- Holds a 121 kg floor-standing cabinet to the wall, so that it can't be pulled over.
- Cabinet back: flat, with two M5 threads on a level line, 17 and 57 mm in from the cabinet's side.
- Wall: one M8 anchor per bracket, tightened from the front with a 13 mm socket that passes along the cabinet's side.
- The back must stand 25 to 35 mm off the wall for cables and air.
- Worst load: 225 N straight away from the wall on one bracket, when somebody pulls at a top corner.
- In the crate nothing may stick out past the cabinet's sides, yet the bracket should travel fitted to the cabinet.
- Garage air, occasional spray.
- Two per cabinet, 20,000 a year.

A Z of 2.5 mm DC01 spans the gap: foot on the cabinet, web, flange on the wall. It is 30 mm wide, stands 30 mm deep and comes from a progressive die, powder coated afterwards.

The two 5.5 mm screw holes lie 20 mm either side of the part's datum. Turned half round on the same threads, the bracket points inward for the crate or outward for use. The 9 mm anchor hole is 47 mm from that datum. Turned outward, it lies 10 mm beyond the cabinet's side, so a slim socket reaches the anchor.

The pull acts 27 mm outside the outer screw. 225 N x 27 mm bends a section that the hole leaves 24.5 mm wide: 6,075 / 25.5 = 238 MPa. Soft DC01 can yield at 140 MPa, so this pull may leave a bend; it has to be tested. In 1.5 mm sheet it would give about 660 MPa, beyond the metal's strength.

CAD program (CadQuery, mm):

```python
"""Wall bracket."""

import cadquery as cq

CLEAR = {3: 3.4, 4: 4.5, 5: 5.5, 6: 6.6, 8: 8.4}
STRONG_SHEET = 2.5
WALL_GAP = 30
WALL_H = 30
WALL_FOOT, WALL_SCREWS = 29, (-20, 20)
WALL_WEB, ANCHOR_X, WALL_FLANGE, ANCHOR_HOLE = 32, 47, 59, 9  # from the middle between the screws

inner = STRONG_SHEET  # the inside radius is one thickness
outer = inner + STRONG_SHEET
web_left, web_right = WALL_WEB - STRONG_SHEET / 2, WALL_WEB + STRONG_SHEET / 2

bracket = (
    cq.Workplane("XZ")
    .moveTo(-WALL_FOOT, 0)
    .lineTo(web_right - outer, 0)
    .tangentArcPoint((outer, outer))
    .lineTo(web_right, WALL_GAP - outer)
    .tangentArcPoint((inner, inner))
    .lineTo(WALL_FLANGE, WALL_GAP - STRONG_SHEET)
    .lineTo(WALL_FLANGE, WALL_GAP)
    .lineTo(web_left + outer, WALL_GAP)
    .tangentArcPoint((-outer, -outer))
    .lineTo(web_left, outer)
    .tangentArcPoint((-inner, -inner))
    .lineTo(-WALL_FOOT, STRONG_SHEET)
    .close()
    .extrude(WALL_H / 2, both=True)
    .faces("<X or >X")
    .edges("|Z")
    .fillet(2)
)

screws = (
    cq.Workplane("XY")
    .pushPoints([(x, 0) for x in WALL_SCREWS])
    .circle(CLEAR[5] / 2)
    .extrude(WALL_GAP)
)
anchor = cq.Workplane("XY").center(ANCHOR_X, 0).circle(ANCHOR_HOLE / 2).extrude(WALL_GAP)  # M8 wall anchor

result = bracket.cut(screws).cut(anchor)
```
